Sheets like this, stacked 12.6 mm high, form the stator core of a small three-phase motor with an inner rotor.
- Rotor: 45 mm across, 20 poles, up to 1,530 rpm; peak torque 1.15 N m.
- Housing: 69 mm bore, bonded; a round way of 4 mm at radius 33.5 and 60° must stop the core turning.
- Winding: 18 coils, one a tooth, teeth at 0°, 20° and so on; 27 turns of 0.67 mm wire laid by a needle through the slot's mouth; 0.2 mm paper in each slot.
- End insulators: three 1.1 mm pegs, 1.4 long, at radius 32.7, at 0°, 120° and 240°.
- The sheets must line up in a stacking jig.
- 43,200 sheets a year.

Twenty poles at 1,530 rpm reverse the field at 255 Hz, so thin silicon steel pays: M270-35A, 0.35 mm, 36 to the stack. At 43,200 sheets a year a progressive die is the right tool, and every feature is a plain punched outline.

- The 46 mm bore leaves a 0.5 mm air gap. The 68.9 mm outside leaves 0.05 mm a side for the bond.
- Teeth are 3.4 mm wide. Each tooth's flux splits in two behind it, which needs 1.7 mm of yoke; the narrowest place between teeth, at the middle of a slot, has 1.96 mm.
- Slot mouths are 2 mm wide for the winding needle.
- A round lug of 3.8 mm fits the housing's way.
- Three 1.4 mm holes take the insulators' pegs and the jig's pins. They lie behind teeth, where 1.05 mm of yoke stays outside them and the tooth's root inside.

The model, in CadQuery:

```python
"""Stator lamination."""

import math
import cadquery as cq

STATOR_OD = 68.9
STATOR_BORE = 46
SHEET_T = 0.35
SLOTS, TOOTH_W, TIP_R, YOKE_R, MOUTH_W, SLOT_FILLET = 18, 3.4, 23.9, 32, 2, 0.4
LUG_ANGLE = 60
LUG_R = 33.5
LUG_D = 3.8
PEGS = 3
PEG_R = 32.7
PEG_HOLE = 1.4


def polar(r, angle):
    return r * math.cos(math.radians(angle)), r * math.sin(math.radians(angle))


def slot_corners():
    """A stator slot about the x axis: x, y and the corner's radius."""
    c, s = polar(1, 180 / SLOTS)
    flank = lambda r: (r * c + TOOTH_W / 2 * s, r * s - TOOTH_W / 2 * c, SLOT_FILLET)
    half = [(STATOR_BORE / 2 - 1, MOUTH_W / 2, 0), ((TIP_R - MOUTH_W / 2 * s) / c, MOUTH_W / 2, SLOT_FILLET / 2), flank(TIP_R), flank(YOKE_R)]
    return [(x, -y, r) for x, y, r in half] + [(YOKE_R / c, 0, 0)] + half[::-1]


def stator_slot():
    corners = slot_corners()
    slot = cq.Workplane("XY").polyline([c[:2] for c in corners]).close().extrude(SHEET_T)
    for x, y, r in corners:
        if r:
            slot = slot.edges(cq.selectors.NearestToPointSelector((x, y, SHEET_T / 2))).fillet(r)
    return slot


slot = stator_slot()
lug = cq.Workplane("XY").center(*polar(LUG_R, LUG_ANGLE)).circle(LUG_D / 2).extrude(SHEET_T)
sheet = (
    cq.Workplane("XY")
    .circle(STATOR_OD / 2)
    .extrude(SHEET_T)
    .union(lug)
    .faces(">Z")
    .workplane(origin=(0, 0, 0))
    .hole(STATOR_BORE)
    .faces(">Z")
    .workplane(origin=(0, 0, 0))
    .polarArray(PEG_R, 0, 360, PEGS)
    .hole(PEG_HOLE)
)
for i in range(SLOTS):
    sheet = sheet.cut(slot.rotate((0, 0, 0), (0, 0, 1), (i + 0.5) * 360 / SLOTS))

result = sheet
```
